Dust and splashes must stay out where the plastic cap meets the wrist housing (IP54), and the cap will be opened for service several times in the arm's life.

The housing is a cylinder of Ø75 with a 2.2 mm wall, cut off by a plane tilted 21.5° from square. The cap's seat is parallel to that plane and reaches from radius 35.5 to 37.7, measured square to the axis. From its outer edge a skirt runs down round the housing, to 0.6 mm past the rim. Screws pull the cap down onto fixed posts, which leave a gap of 2.2 mm measured along the cylinder's axis; tolerances shift the squeeze by about 7% of the thickness either way.

The cap is thin plastic on three M3 screws, so the closing force must stay low. Your part must stay with the cap when it comes off. Please plan for 9,000 a year.

A low closing force with a gap that varies asks for soft closed-cell foam: it yields easily and does not soak up water. Flat sheet and a steel-rule die give a closed ring without a joint.

Cut at 21.5°, the round rim becomes an ellipse, so the ring is one too. Its outer half axes are 37.3 and 37.3 / cos 21.5° = 40.1 mm. In radius that is 0.2 mm less than the housing's outline and 0.4 mm less than the cap's seat.

Square to the rim the gap is 2.2 × cos 21.5° = 2.05 mm. Foam of 3 mm is then squeezed by 32%, and by 25 to 39% over the tolerances, so it neither opens nor goes solid.

The strip is 3 mm wide where the ellipse is narrowest. There it covers 2 mm of the 2.2 mm wall and overhangs 1 mm inside.

At the rim's low end it covers less. The foam stands square to the slanted seat, but the cap comes down along the axis, so the foam's free face meets the rim 3 × tan 21.5° = 1.2 mm up the slope. A centred ring would cover only 2 / cos 21.5° − 1.2 = 1.0 mm of the wall there. Stick it on with its low end at the seat's outer edge, 0.4 mm down the slope: it then covers 1.4 mm, and still seals if it sits slightly off. At the high end its soft edge comes about 0.5 mm past the housing's outline, and the cap's skirt presses it in.

The model, in CadQuery:

```python
"""Small gasket."""

import math
import cadquery as cq

GASKET_FREE = 3


class Small:
    """The three wrist joints."""
    r = 37.5
    rim_slant = 21.5


def gasket_radii(j):
    """Half axes of the gasket's outer and inner edge."""
    return [(r / math.cos(math.radians(j.rim_slant)), r) for r in (j.r - 0.2, j.r - 0.2 - GASKET_FREE)]


j = Small

outer, inner = gasket_radii(j)
result = cq.Workplane("XY").ellipse(*outer).ellipse(*inner).extrude(GASKET_FREE)
```
